Please design the pipe end through which a floor scrubber's dirty water leaves its squeegee. It stands upright in a 4 mm stainless plate with a 32.2 mm hole. Take the plate's underside as zero, up positive.

Below the plate lies the removable squeegee body, with a recess 32.6 mm wide and 6 mm deep. A soft foam ring, 3 mm thick with a 22 mm bore, lies on the recess's floor. Your part must seal on it whenever the body is screwed up against the plate.

Above, a rubber hose cuff with a 30.4 mm bore, 28 mm long, is stretched on from +6 to +34 mm. Cleaners pull it off by hand. Suction reaches 9 kPa, and the water carries grit and detergent. We need 300 a year.

A plain tube does all of this: 32 mm outside, 29 mm inside, 34 mm long. It is sawn from stainless 304, the same family as the plate, so it can be welded in and stands up to detergent.

The outside diameter fits the 32.2 mm hole and stretches the 30.4 mm cuff by 1.6 mm, which grips without a clip. Suction pulls at the cuff with less than 0.009 × 804 mm² = 7 N.

The length follows from both ends. The foot reaches 4 mm below the plate. The foam's top lies at -3 mm, so it is squeezed by 1 mm of its 3. The top ends at +30 mm, which gives the cuff 23.5 mm of grip below the top's broken edge. The 1.5 mm wall is thick enough to weld and leaves a smooth bore with no step to catch dirt. Neither end needs a bead or a thread. But sawn stainless edges cut hands, cuff and foam. So before the tube is welded in, both ends are deburred and their edges, inside and outside, broken by 0.5 mm. That leaves a flat 0.5 mm wide on each end, and the foam, squeezed by 1 mm, still touches the foot over the whole wall.

The part in build123d (millimetres):

```python
"""Suction spigot. It stands with its foot on z = 0, so the plate's underside lies at z = 4."""

from build123d import *

SUCTION_D = 32


def outline(plane, points, radius=0):
    with BuildSketch(plane) as sketch:
        turn = sum(a[0] * b[1] - a[1] * b[0] for a, b in zip(points, [*points[1:], points[0]]))
        Polygon(*(points if turn > 0 else points[::-1]), align=None)
        if radius:
            fillet(sketch.vertices(), radius)
    return sketch.sketch


def turned(*points, mode=Mode.ADD):
    """Revolves an outline of (radius, z) about z."""
    revolve(outline(Plane.XZ, points), Axis.Z, mode=mode)


SPIGOT_L = 30
SPIGOT_SUNK = 4
EDGE_BREAK = 0.5  # hands and cuff meet the top, and the foot presses into foam
d = SUCTION_D
bore = SUCTION_D - 3
length = SPIGOT_L + SPIGOT_SUNK

with BuildPart() as piece:
    turned((bore / 2, 0), (d / 2, 0), (d / 2, length), (bore / 2, length))
    chamfer(piece.edges().filter_by(GeomType.CIRCLE), EDGE_BREAK)

result = piece.part
```
